A frame for the face of a drone's camera head: it finishes the edge of a thin faceplate, marks the aircraft's front in a bright colour and guards the lenses when the head is set face down. Datum: the head's flat front, midway between two lenses; y up, z forward, in mm.
- It drops into a recess in the head, 30.6 x 37 with 9.1 mm corners, whose lip ends at z 1.7. A 4 mm gap at the lip's foot lets water out.
- Faceplate: 27.4 x 34.6, corners 7.9, 1.6 thick, lying on z 0. The frame is fixed to it and must cover its edge.
- Lens barrels end at z 2.1. The upper is 14 across at y 9.3, the lower 12.6 at y -9.3.
- Used in sun and rain, 1,500 a year.

To guard the lenses, the frame has to be the foremost thing on the head. I make it 2.6 mm deep, so it stands 0.5 mm ahead of the barrels and touches a table first.

Outside it measures 30.4 x 36.8 mm, 0.1 mm clear of the recess on each side. The opening is 26.6 x 33 mm. At the top that passes the daylight barrel by 0.2 mm, and it still overlaps the faceplate by 0.4 mm at the sides and 0.8 mm at top and bottom.

A rebate at the back, 28.4 x 34.8 mm and 1.6 mm deep, takes the faceplate. What remains is a 1 mm skirt round the plate and a 1 mm thick lip over it, so frame and plate both rest flat on the head, and adhesive in the rebate stays out of sight.

It is moulded in orange PC, which needs no paint to wear off. The front edges are rounded to 0.6 mm.

The model, in build123d:

```python
"""Bezel."""

from build123d import *

BEZEL_W, BEZEL_H, BEZEL_R, BEZEL_RIM, BEZEL_T, BEZEL_SKIRT = 30.4, 36.8, 9, 1.9, 2.6, 1
FACE_T = 1.6

with BuildPart() as bezel:
    with BuildSketch():
        RectangleRounded(BEZEL_W, BEZEL_H, BEZEL_R)
        RectangleRounded(BEZEL_W - 2 * BEZEL_RIM, BEZEL_H - 2 * BEZEL_RIM, BEZEL_R - BEZEL_RIM, mode=Mode.SUBTRACT)
    extrude(amount=BEZEL_T)
    fillet(bezel.edges().group_by(Axis.Z)[-1], 0.6)
    with BuildSketch():
        RectangleRounded(BEZEL_W - 2 * BEZEL_SKIRT, BEZEL_H - 2 * BEZEL_SKIRT, BEZEL_R - BEZEL_SKIRT)
    extrude(amount=FACE_T, mode=Mode.SUBTRACT)

result = bezel.part
```
